A survey drone's thin domed plastic lid needs a flat, stiff edge that seals on the body and carries the lid's fittings. Measured from the aircraft's middle with the nose toward -y, the dome's edge is bonded on top at 166 mm radius, and the body's recess is 167.6 mm in radius at its lip. A foam ring of 144.5 to 149.5 mm radius pushes up from below with 46 N. M3 screws hold a hinge leaf at (±7, -154) and a latch keeper at (±7, 154), and four M3 posts for a receiver bridge stand at (±14, ±122). A driver must reach the hinge's other screws at (±15, -157). Two battery packs, together 184 by 200 mm, stand up through the middle. It works outdoors, and 120 are needed a year.

Everything here lies in one plane, so the rim is routed from 2 mm phenolic laminate, with no tool to pay for. The ring runs from 143 to 165.5 mm radius. That covers the whole foam ring, stays inside the recess and gives the dome's edge a seat.

The packs' corners reach √(92² + 100²) = 136 mm from the middle, so the opening clears them by 7 mm. The bridge's posts lie inside the ring. Two pads, 42 mm wide, therefore reach in to y = ±115, which leaves 7 mm from each post's centre to the edge and 15 mm to the packs. Radii of 14 mm blend the pads into the ring.

Screws and posts get 3.4 mm clearance holes. The two access holes are 6 mm, enough to pass an M3 button head of 5.7 mm.

CAD program (OpenSCAD, mm):

```openscad
// Lid rim.

$fn = 96;

CORNERS = [[1, 1], [1, -1], [-1, 1], [-1, -1]];
CLEAR = 3.4;  // M3 clearance holes
PLATE = 2;
RIM_R = [143, 165.5];
RIM_T = PLATE;
HINGE_SCREWS = [for (x = [-15, 15]) [x, -157]];
ACCESS_D = 6;  // lets a screw through to the leaf behind; plugged in the lid's rim
RIM_SCREWS = [for (y = [-154, 154], x = [-7, 7]) [x, y]];
BRIDGE_POSTS = [for (c = CORNERS) [14 * c[0], 122 * c[1]]];
BRIDGE_SIZE = [40, 256];

// Round holes, to be taken out of a sketch.
module drilled(places, d) {
    for (p = places) translate(p) circle(d = d);
}

module rounded_rectangle(size, r) {
    offset(r = r) square([size[0] - 2 * r, size[1] - 2 * r], center = true);
}

module opening() {
    // rounds the corners where the bridge's tabs meet the rim
    offset(r = 14) offset(delta = -14)
        difference() {
            circle(RIM_R[0], $fn = 360);
            for (j = [1, -1])
                translate([0, j * RIM_R[0]])
                    rounded_rectangle([BRIDGE_SIZE[0] + 2, 2 * (RIM_R[0] - BRIDGE_POSTS[0][1] + 7)], 5);
        }
}

linear_extrude(height = RIM_T)
    difference() {
        circle(RIM_R[1], $fn = 360);
        opening();
        drilled(concat(RIM_SCREWS, BRIDGE_POSTS), CLEAR);
        drilled(HINGE_SCREWS, ACCESS_D);
    }
```
